- Stiffens the thin floor of a rack unit under a plate heat exchanger.
- The floor is 1.5 mm steel, 445 mm wide inside, held up along its two sides only.
- The exchanger weighs up to 15 kg full. Two brackets near the middle of the width pass that to the floor, so count on 75 N at the middle of each of two beams.
- The exchanger's underside is 23 mm above the floor's upper face; the beams lie crosswise beneath it.
- A leak cable runs along the floor 201 mm to each side of the middle, and must stay free.
- The floor is also a drip tray: liquid must be able to run past to the rear.
- May stand in coolant for a while.
- 2,000 a year.

Height is what stiffens a floor, and 23 mm is available. An angle folded from 1.5 mm galvanised steel uses 20.5 mm of it and keeps 2.5 mm clear of the exchanger. With its 20 mm foot it has about 2,400 mm⁴; a strip of bare floor 100 mm wide has 28 mm⁴. Under 75 N at mid-span it sags 75 × 445³ / (48 × 210,000 × 2,400) = 0.3 mm.

The length of 400 mm stops 1 mm short of the leak cable on each side. It also leaves 22.5 mm open at each end for liquid to pass.

Six rivets through the foot, 76 mm apart, make floor and angle bend together. They must be sealed types, since they pierce the drip tray.

The part in FreeCAD (millimetres):

```python
"""Floor beam. Stiffens the floor between the exchanger's brackets.

z = 0 is the floor's underside; the beam lies on the floor's upper face, at z = T.
"""

import math

import FreeCAD as App
import Part
from FreeCAD import Vector

T = 1.5
BEAM_L = 400
BEAM_HOLES = [(x, 12) for x in range(-190, 191, 76)]

# Sheet folded along a right-angled line, inside radius T
x0 = -BEAM_L / 2
bend = Vector(x0, 2 * T, 3 * T)
to_corner = Vector(0, -math.sqrt(0.5), -math.sqrt(0.5))
profile = Part.Wire([
    Part.makeLine(Vector(x0, 0, 22), Vector(x0, 0, 3 * T)),
    Part.Arc(Vector(x0, 0, 3 * T), bend + to_corner * (2 * T), Vector(x0, 2 * T, T)).toShape(),
    Part.makeLine(Vector(x0, 2 * T, T), Vector(x0, 20, T)),
    Part.makeLine(Vector(x0, 20, T), Vector(x0, 20, 2 * T)),
    Part.makeLine(Vector(x0, 20, 2 * T), Vector(x0, 2 * T, 2 * T)),
    Part.Arc(Vector(x0, 2 * T, 2 * T), bend + to_corner * T, Vector(x0, T, 3 * T)).toShape(),
    Part.makeLine(Vector(x0, T, 3 * T), Vector(x0, T, 22)),
    Part.makeLine(Vector(x0, T, 22), Vector(x0, 0, 22)),
])
beam = Part.Face(profile).extrude(Vector(BEAM_L, 0, 0))

beam = beam.cut([Part.makeCylinder(3.3 / 2, 3 * T, Vector(x, y, 0)) for x, y in BEAM_HOLES])

result = beam
Part.show(result)
```
